Just above the aluminium clamp that holds a robot's welding torch, the torch has a bare hexagon, live at welding voltage. This part covers it and stops the torch from turning in the clamp. Heights are from the clamp's top face.
- Torch body: 22 mm round; hexagon 27 mm across flats, its corners turned to 30 mm, from 8.5 to 13 mm.
- The torch's plastic boot begins at 13 mm.
- An insulating sleeve, 26 mm across, rises from the clamp round the body to 6.8 mm.
- A 3 mm steel dowel stands 2.7 mm out of the clamp, 16.5 mm from the torch's axis.
- The lead can twist the torch with 3 N m.
- Spatter and heat. 500 a year.

The torch's angle can be held without metal touching it: the collar grips the hexagon, and the dowel grips the collar. Phenolic laminate insulates and doesn't melt under spatter. At 3 N m the dowel pushes with 3 / 0.0165 = 180 N along a line 2.7 mm long on the slot's flat side. It may dent the laminate a little there, which is to be tested.

The ring is 36 mm across and 13 mm high, so it closes the whole gap between clamp and boot. From below, a 26.1 mm bore, 7 mm deep, takes in the sleeve's end, which stands between dowel and live body. Above a 1.5 mm web is the hexagon socket, 27.06 mm across flats and 4.5 mm deep. Its corners are rounded to 2.5 mm, which a cutter can reach and which still clears the torch's turned corners.

The slot is 3.06 mm wide, so the torch has hardly any play. I turn the ring from laminate tube, then mill socket and slot.

CAD program (FreeCAD, mm):

```python
"""Torch collar. Shrouds the torch's live hexagon, and keys it to the dowel in the clamp.

z runs up the torch's axis from the clamp's mid-height, so the clamp's top face is at z = 15."""

import math

import FreeCAD as App
import Part
from FreeCAD import Vector

WIDE_PLAY = 0.1
CUT_PLAY = 0.2
KEY = 3
KEY_PLAY = 0.06
CLAMP_HEIGHT = 30
CLAMP_BORE = 26
COLLAR_D = 36
COLLAR_WEB = (22, 23.5)
TORCH_HEX = 27
TORCH_D = 22
BOOT_FOOT = 28


def cylinder(diameter, z0, z1):
    return Part.makeCylinder(diameter / 2, z1 - z0, Vector(0, 0, z0))


def block(x0, x1, y0, y1, z0, z1):
    return Part.makeBox(x1 - x0, y1 - y0, z1 - z0, Vector(x0, y0, z0))


def collar_socket():
    radius = (TORCH_HEX + KEY_PLAY) / 2 / math.cos(math.pi / 6)
    corners = [
        Vector(radius * math.cos(i * math.pi / 3), radius * math.sin(i * math.pi / 3), COLLAR_WEB[1])
        for i in range(6)
    ]
    hexagon = Part.Face(Part.makePolygon(corners + corners[:1]))
    prism = hexagon.extrude(Vector(0, 0, BOOT_FOOT))
    upright = [e for e in prism.Edges if e.BoundBox.ZLength > BOOT_FOOT / 2]
    return prism.makeFillet(2.5, upright)


foot, slot = CLAMP_HEIGHT / 2, (KEY + KEY_PLAY) / 2
part = cylinder(COLLAR_D, foot, BOOT_FOOT)
part = part.cut(cylinder(TORCH_D + CUT_PLAY, foot, BOOT_FOOT))
part = part.cut(cylinder(CLAMP_BORE + WIDE_PLAY, foot, COLLAR_WEB[0]))
part = part.cut(collar_socket())
part = part.cut(block(-COLLAR_D, 0, -slot, slot, foot, foot + KEY))

result = part.removeSplitter()
Part.show(result)
```
